Between a robot's oil-filled wrist reducer and the greased gear room in front of it there is a 62 mm bore, 21 long, with a 25 mm shaft through it. I need the piece that fills this bore; 1,000 a year.

From the reducer's face, counted forward: the bore runs from 0 to 21, where it steps down to 57 mm, and the hub of the shaft's mitre gear starts at 21. The reducer's face is a ring, open inside 56 mm. The piece has to hold a ball bearing, 25 × 47 × 12, flush with the gear's hub, and a rotary seal, 25 × 40 × 7, against the oil. It must be oil-tight outside as well. The gear pushes the bearing back towards the reducer with about 0.2 kN, and that push must end on the reducer's face. It slides in by hand along with the shaft, and the housing around it is aluminium.

Bearing and seal take 19 of the 21 mm, so there is just room for them in line with a 2 mm web between. The seal goes on the oil side and the bearing on the gear's side.

The web has a 37 mm hole. It stops the bearing's outer ring, and the gear's thrust passes from there through the solid wall around the seal to the reducer's face. No circlip or screw is needed.

A piece of the full 21 mm has no play between the bore's step and the reducer's face, and one that comes out slightly long keeps the reducer off the housing. So the front end stops 0.1 mm short of the step, at 20.9 mm overall, with a tolerance of +0/−0.1 mm. The bearing's seat starts at 9 mm, so the bearing is flush with the hub and stands 0.1 mm out of the piece.

It is turned from C45, which holds the bearing's press fit of 46.99 mm in a 7.5 mm wall. The outside is 61.98 mm, so it slides into the bore and still centres the shaft.

Oil could creep round the outside, so there is a groove 2.7 mm wide with a 58.8 mm root for a 2 mm O-ring, squeezed by a fifth. It lies over the seal's seat, where the wall is thicker than round the bearing.

CAD program (FreeCAD, mm):

```python
"""Seal carrier."""

import FreeCAD as App
import Part
from FreeCAD import Vector

CHAMFER = 0.5
BEARING_FIT = 0.012
BEARINGS = {"6005": (25, 47, 12)}

WR_FACE = 27
A4_MOUNT = -372
A4_FACE = A4_MOUNT + WR_FACE
APEX = {"A5": -280}  # where the mitre pairs meet
MITRE_BACK = 44
MIDDLE_D = 25
CARRIER_D, CARRIER_L = 62, APEX["A5"] - MITRE_BACK - A4_FACE  # the bore that it fills
CARRIER_PLAY = 0.1  # off the bore's step, so that the reducer seats on the housing; the overall length is held to +0/-0.1
FORK_SEAL = (MIDDLE_D, 40, 7)

# shuts the reducer's oil room towards the gear room, and passes the mitre gear's thrust to the reducer's face
outside_d = CARRIER_D - 0.02
length = CARRIER_L - CARRIER_PLAY
seal_d, seal_depth = FORK_SEAL[1:]
bearing_d = BEARINGS["6005"][1] - BEARING_FIT
bearing_floor = CARRIER_L - BEARINGS["6005"][2]
root, start, end = CARRIER_D - 3.2, 4, 6.7

# outlines of (d, z)
outside = [
    (outside_d - 2 * CHAMFER, 0),
    (outside_d, CHAMFER),
    (outside_d, start),
    (root, start),
    (root, end),
    (outside_d, end),
    (outside_d, length - CHAMFER),
    (outside_d - 2 * CHAMFER, length),
]
inside = [
    (seal_d + 2 * CHAMFER, 0),
    (seal_d, CHAMFER),
    (seal_d, seal_depth),
    (37, seal_depth),
    (37, bearing_floor),
    (bearing_d, bearing_floor),
    (bearing_d, length - CHAMFER),
    (bearing_d + 2 * CHAMFER, length),
]

points = [Vector(d / 2, 0, z) for d, z in inside + outside[::-1]]
profile = Part.Face(Part.makePolygon(points + points[:1]))

result = profile.revolve(Vector(0, 0, 0), Vector(0, 0, 1), 360)
Part.show(result)
```
